Above the opening of a waste bin, a level member carries a head with screen, camera and computer, up to 2 kg, and hides its wires; 150 a year are needed. With the middle of its top face as datum, it joins at each end a 20 mm square tube of 1.5 mm wall that falls away at 45 degrees, the centre lines meeting at x = ±152 mm, 10 mm down. The head has a flat floor with two M5 nuts at x = ±66 mm, screwed from below, and its leads, with plugs up to 10 mm across, come out of the top at x = ±45 mm, 2.5 mm to the rear; someone pushing the screen puts 60 N on it, 134 mm above the top face.

The neighbouring tubes settle the section: 20 mm square with a 1.5 mm wall in S235, so that corners and bores meet. Each end is sawn at 22.5 degrees, half the angle between the tubes, which makes the cut faces match for welding. The centre line is 304 mm long.

A push on the screen twists the bar with 60 N × 144 mm = 8.6 N m. Even if one end took it all, the shear would be 8,600 / (2 × 18.5² × 1.5) = 8 MPa.

Tightening M5 screws across a hollow tube would crush it. The top holes are therefore 8.4 mm, to let in a sleeve that stands on the lower wall, and the lower ones 5.5 mm for the screws alone. Two 11 mm holes in the top pass the leads with their plugs on. The bar is powder coated after welding.

CAD program (build123d, mm):

```python
"""Arch bar. The origin is on the centre line at the brief's x = 152 end, 10 below the top face; here x points up, y to the rear, and z along the bar to the other end."""

import math
from build123d import *

CLEAR = {2: 2.4, 2.2: 2.5, 2.5: 2.9, 2.9: 3.2, 3: 3.4, 4: 4.5, 5: 5.5, 6: 6.6}  # clearance hole by screw
DRILL_POINT = 118
PLUG_HOLE = 11  # passes a lead with its plug on
ARCH, ARCH_WALL, ARCH_CORNER = 20, 1.5, 2
ARCH_X = 288
ARCH_SLOPE = 45
ARCH_RISE = 136
BAR_HALF = ARCH_X - ARCH_RISE / math.tan(math.radians(ARCH_SLOPE))
HEAD_SCREW_X = 66
SLEEVE_HOLE = 8.4
HEAD_LEADS = [(side * 45, 2.5) for side in (-1, 1)]
DOWN = (Align.CENTER, Align.CENTER, Align.MAX)


def facing(at, way):
    """A place whose z axis points that way."""
    return Plane(origin=at, z_dir=way).location


def drill(places, diameter, depth, point=False):
    """A hole down from each place, with the drill's point if it is blind."""
    with Locations(*places):
        Cylinder(diameter / 2, depth, align=DOWN, mode=Mode.SUBTRACT)
        if point:
            with Locations((0, 0, -depth)):
                Cone(0, diameter / 2, diameter / 2 / math.tan(math.radians(DRILL_POINT / 2)), align=DOWN, mode=Mode.SUBTRACT)


def tube_section(width, depth, wall, corner):
    with BuildSketch() as sketch:
        RectangleRounded(width, depth, corner)
        RectangleRounded(width - 2 * wall, depth - 2 * wall, corner - wall, mode=Mode.SUBTRACT)
    return sketch.sketch


def mitred_tube(length, start, end):
    """Arch tube along z; a mitre shortens the side toward -x, the inside of the arch."""
    with BuildPart() as part:
        extrude(Pos(0, 0, -ARCH) * tube_section(ARCH, ARCH, ARCH_WALL, ARCH_CORNER), length + 2 * ARCH)
        split(bisect_by=Plane(Rot(0, start, 0)), keep=Keep.TOP)
        split(bisect_by=Plane(Pos(0, 0, length) * Rot(0, -end, 0)), keep=Keep.BOTTOM)
    return part.part


def bar_face(up, x, y=0):
    """A place on the top (1) or the underside (-1) of the arch bar, from the brief's x and the distance y to the rear."""
    return facing((up * ARCH / 2, y, BAR_HALF - x), (up, 0, 0))


with BuildPart() as part:
    add(mitred_tube(2 * BAR_HALF, ARCH_SLOPE / 2, ARCH_SLOPE / 2))
    drill([bar_face(1, side * HEAD_SCREW_X) for side in (-1, 1)], SLEEVE_HOLE, ARCH / 2)
    drill([bar_face(-1, side * HEAD_SCREW_X) for side in (-1, 1)], CLEAR[5], ARCH / 2)
    drill([bar_face(1, *at) for at in HEAD_LEADS], PLUG_HOLE, ARCH / 2)

result = part.part
```
